A rudder servo sits inside a fin and is changed through an opening in the skin. Design the cover for it, flush with the skin and removable with one hex key.

Datum: the plane in which the servo arm swings, the shaft's axis, and the fin's chord plane. The opening runs from 10 mm on the arm's free side to 54 mm on the servo's side, and from 24 mm ahead of the shaft to 42 mm behind, with 5 mm corners. The skin's outer face lies about 16 mm from the chord plane at the front edge and 11 mm at the rear.

The servo has three lugs whose outer faces are 1.25 mm from the chord plane. Their M3 holes are 14 mm to the side at 15.5 ahead and 35.5 behind, and 47.5 mm to the side at 10 behind. M3 threads wait beneath them. Between the lugs sits the servo's body, 4 to 42 mm to the side and from 10 ahead to 30 behind; it reaches 10 mm from the chord plane. The arm, 4 mm thick and 9 wide, reaches 38 mm out through the cover and swings 25° each way. A pushrod is screwed to its end outside the cover, and is undone before the cover comes off. Peak servo torque is 6 N m. Forty a year.

The same three screws can hold cover and servo, and that decides the shape. Three 9 mm bosses reach down from the cover onto the servo's lugs, so each M3 screw clamps boss and lug against the mount. At 6 N m the lugs, 51 mm apart, push with about 118 N, which the bosses and screws pass on.

Each boss is counterbored to 6.2 mm, so the button head sinks below the surface, with 1.5 mm of plastic left under it. Between the bosses the cover is a shell 1.2 mm thick that follows the fin's curve. Its outline stands 0.5 mm inside the opening all round.

The arm passes through a slot 8 x 38 mm, centred on the shaft. That gives 2 mm beside the arm and room for its full swing. Curved skin, bosses and slot come in one piece from printed PA12, without a tool, which suits 40 a year.

CAD program (build123d, mm):

```python
"""Left rudder servo cover.

The origin is on the rudder's hinge line, in the plane of the arm's swing: the shaft lies at y = -65, and +y points to the trailing edge.
The servo's side is +x. z = 0 is the chord plane, and the cover's outside faces -z.
"""

import math
from collections import namedtuple
from functools import cache
from build123d import *

SIDES = (1, -1)  # the two faces of the fin
CUT, KEEP = Mode.SUBTRACT, Mode.INTERSECT
Panel = namedtuple("Panel", "root tip root_edge tip_edge root_chord tip_chord thick camber nose hinge_z")
FIN = Panel(655, 1075, 2640, 2985, 520, 320, 0.09, 0, 8.5, 0)
SKIN, EDGE = 0.5, 1.2
FLAP = 85
RUDDER_HORN = 775
SERVO_Y = -65
SERVO_LUGS = [(-14, -15.5), (-14, 35.5), (-47.5, 10)]
LUG_T = 2.5
SERVO_BAY = (-54, 10, -89, -23)  # x from the arm's plane, y from the hinge line; before mirroring


def block(x0, x1, y0, y1, z0, z1, r=0, mode=Mode.ADD, along=Axis.Z):
    """A block between its faces; r rounds the edges along one axis, or all of them."""
    (x0, x1), (y0, y1), (z0, z1) = sorted((x0, x1)), sorted((y0, y1)), sorted((z0, z1))
    solid = Solid.make_box(x1 - x0, y1 - y0, z1 - z0, Plane((x0, y0, z0)))
    if r:
        solid = solid.fillet(r, solid.edges().filter_by(along) if along else solid.edges())
    add(solid, mode=mode, clean=False)


def boss(d, a, b, mode=Mode.ADD):
    way = Vector(b) - Vector(a)
    add(Solid.make_cylinder(d / 2, way.length, Plane(a, z_dir=way)), mode=mode)


def bore(d, a, b):
    boss(d, a, b, CUT)


def mirrored(piece, about=Plane.YZ):
    with BuildPart() as part:
        add(piece.mirror(about))
    return part.part


def curve(points, closed=False):
    return Edge.make_spline([Vector(p) for p in points], periodic=closed, parameters=list(range(len(points) + closed)))


def lines(*points):
    return [Edge.make_line(a, b) for a, b in zip(points, points[1:])]


UP = (0, 0, 1)


def station(panel, s):
    """Leading edge and chord at span s."""
    t = (s - panel.root) / (panel.tip - panel.root)
    return panel.root_edge + t * (panel.tip_edge - panel.root_edge), panel.root_chord + t * (panel.tip_chord - panel.root_chord)


def naca(panel, u, side):
    """Height of a NACA four-digit section, by chord."""
    half = 5 * panel.thick * (0.2969 * math.sqrt(u) - 0.126 * u - 0.3516 * u ** 2 + 0.2843 * u ** 3 - 0.1036 * u ** 4)
    return panel.camber * (1 - ((u - 0.4) / (0.4 if u < 0.4 else 0.6)) ** 2) + side * half


def height(panel, s, y, side, inset=0.0):
    edge, chord = station(panel, s)
    u = (y - edge) / chord
    slope = (naca(panel, u + 1e-4, side) - naca(panel, u, side)) / 1e-4
    return chord * naca(panel, u, side) + side * (EDGE / 2 * u - inset * math.hypot(1, slope))


CHORD_STEPS = [(k / 16) ** 2 for k in range(17)]


def foil(panel, s, side, inset=0.0):
    """Points of one face from the leading to the trailing edge."""
    edge, chord = station(panel, s)
    sweep = (panel.tip_edge - panel.root_edge) / (panel.tip - panel.root)
    points = [Vector(s, edge + inset * math.hypot(1, sweep), 0)]
    for u in (*CHORD_STEPS[1:-1], 1 - 7 / chord * (inset > SKIN)):
        n = Vector(0, -side * (naca(panel, u + 1e-4, side) - naca(panel, u, side)) / 1e-4, side).normalized()
        shift = n if u < 1 else Vector(0, 0, 1 / n.Z)
        points.append(Vector(s, edge + u * chord, height(panel, s, edge + u * chord, side)) - shift * inset * math.hypot(1, sweep * n.Y))
    return points


def foil_wire(panel, s, inset=0.0, shrink=(1, 1)):
    edge, chord = station(panel, s)
    centre = edge + 0.6 * chord
    upper, lower = ([Vector(s, centre + (p.Y - centre) * shrink[0], p.Z * shrink[1] + side * EDGE / 2 * u * (1 - shrink[1])) for p, u in zip(foil(panel, s, side, inset), CHORD_STEPS)] for side in SIDES)
    points = upper[::-1] + lower[1:]
    return Wire([curve(points), *lines(points[-1], points[0])])


def panel_body(panel, a, b, inset=0.0):
    return Solid.make_loft([foil_wire(panel, s, inset) for s in (a, b)], ruled=True)


def hinge_plane(panel, s):
    """On the hinge line at span s: x along the hinge, y toward the trailing edge."""
    sweep = math.atan2(sum(station(panel, panel.tip)) - sum(station(panel, panel.root)), panel.tip - panel.root)
    place = Pos(s, sum(station(panel, s)) - FLAP / math.cos(sweep), panel.hinge_z) * Rot(0, 0, math.degrees(sweep)) * Rot(-math.degrees(math.atan2(panel.hinge_z, FLAP)), 0, 0)
    return Plane(place)


def plan_face(panel, s, x0, x1, y0, y1, r=0):
    """A rectangle in the chord plane, measured from the hinge line at span s."""
    hinge = hinge_plane(panel, s)
    face = Face(Wire.make_polygon([(x0, y0), (x1, y0), (x1, y1), (x0, y1)]))
    return Plane((hinge.origin.X, hinge.origin.Y, 0), x_dir=hinge.x_dir, z_dir=UP) * (face.fillet_2d(r, face.vertices()) if r else face)


def through(face, reach=100):
    return Solid.extrude(Pos(0, 0, -reach) * face, (0, 0, 2 * reach))


def servo_bay(panel, s, inset=0.0):
    """The opening in the skin through which a servo is changed."""
    x0, x1, y0, y1 = SERVO_BAY
    x0, x1 = (x0, x1) if s > 0 else (-x1, -x0)
    return plan_face(panel, s, x0 + inset, x1 - inset, y0 + inset, y1 - inset, 5 - inset)


def servo_cover(panel, s):
    """Flush with the skin."""
    local = hinge_plane(panel, s).location.inverse()
    with BuildPart() as part:
        add(local * through(servo_bay(panel, s, 0.5)))
        block(-100, 100, -120, 0, -LUG_T / 2, 150, mode=CUT)
        add(local * panel_body(panel, s - 100, s + 100, 1.2), mode=CUT)
        for x, y in SERVO_LUGS:
            boss(9, (x, SERVO_Y + y, -40), (x, SERVO_Y + y, -LUG_T / 2))
            bore(6.2, (x, SERVO_Y + y, -40), (x, SERVO_Y + y, -LUG_T / 2 - 1.5))
            bore(3.4, (x, SERVO_Y + y, -10), (x, SERVO_Y + y, 0))
        block(-4, 4, SERVO_Y - 19, SERVO_Y + 19, -40, 0, 2, CUT)
        add(local * panel_body(panel, s - 100, s + 100), mode=KEEP)
    return part.part


@cache
def make_right_rudder_servo_cover():
    return servo_cover(FIN, RUDDER_HORN)


@cache
def make_left_rudder_servo_cover():
    return mirrored(make_right_rudder_servo_cover())


result = make_left_rudder_servo_cover()
```
